This tube carries both bearings of a small fan's rotor and, on its outside, the motor's stator. Heights z are in mm from the fan's outlet face.

- Two ball bearings, 2 x 5 x 2.5: the rear one at z 2.3 to 4.8, the front one at z 14.9 to 17.4. Their outer rings are 4.3 mm inside. A 2 N preload presses the front ring rearward and the rear ring forward.
- The bearings' small play must survive fitting.
- The stator core has a bore of 6.64 mm, at z 9.8 to 18.9, and is glued on.
- A plastic base is moulded round the tube from z 2.7 to 5 and must hold it against turning and a 20 N axial push.
- The rotor's boss, 6 mm across, has its face at z 20.5 and must land on the tube after 0.3 mm.
- The rotor turns at 18,000 rpm.
- 500,000 a year.

Both seats must lie on one axis, and the tube must be stiff, so it is turned from free-cutting brass rather than moulded with the base.

The outside is 6.6 mm, which leaves 0.02 mm a side for the core's glue. A 4.4 mm bore between the seats leaves shoulders 0.3 mm wide, which meet only the outer rings and take the preload. The seats are 5.02 mm: the bearings slip in and are glued, as a press fit would squeeze out their play. The wall there is still 0.79 mm.

Above the front bearing the bore opens to 5.2 mm, which eases the bearing's way in. The top stands at z 20.2, so the rotor's boss lands after 0.3 mm on a ring from 5.5 to 6.0 mm across; 20 N makes 4.4 MPa there.

A collar, 7.6 mm across and 1.1 mm high, is knurled and sits wholly inside the moulded base, where it locks the tube both ways.

CAD program (CadQuery, mm):

```python
"""Bearing tube."""

import cadquery as cq

BEARING_D = 5
BEARING_W = 2.5
TUBE_D, TUBE_BORE, TUBE_Z, TUBE_TOP, TUBE_CHAMFER = 6.6, 4.4, 2.3, 20.2, 0.15
SEAT_D, SEAT_H, MOUTH_D = BEARING_D + 0.02, 2.8, 5.2  # slip fit with retaining compound: a press fit would take the balls' play
COLLAR_D, COLLAR_Z, COLLAR_H = 7.6, 3.3, 1.1  # knurled
REAR_BEARING_Z, FRONT_BEARING_Z = TUBE_Z, 14.9


def disc(diameter, z, height):
    return cq.Workplane("XY", origin=(0, 0, z)).circle(diameter / 2).extrude(height)


front_seat = (
    cq.Workplane("XZ")
    .polyline([
        (0, FRONT_BEARING_Z),
        (SEAT_D / 2, FRONT_BEARING_Z),
        (SEAT_D / 2, FRONT_BEARING_Z + SEAT_H),
        (MOUTH_D / 2, FRONT_BEARING_Z + SEAT_H + MOUTH_D - SEAT_D),
        (MOUTH_D / 2, TUBE_TOP),
        (0, TUBE_TOP),
    ])
    .close()
    .revolve(360, (0, 0, 0), (0, 1, 0))
)

tube = (
    disc(TUBE_D, TUBE_Z, TUBE_TOP - TUBE_Z)
    .union(disc(COLLAR_D, COLLAR_Z, COLLAR_H))
    .cut(disc(TUBE_BORE, TUBE_Z, TUBE_TOP - TUBE_Z))
    .cut(disc(SEAT_D, REAR_BEARING_Z, BEARING_W))
    .cut(front_seat)
    .faces("<Z or >Z").edges().chamfer(TUBE_CHAMFER)
)

result = tube
```
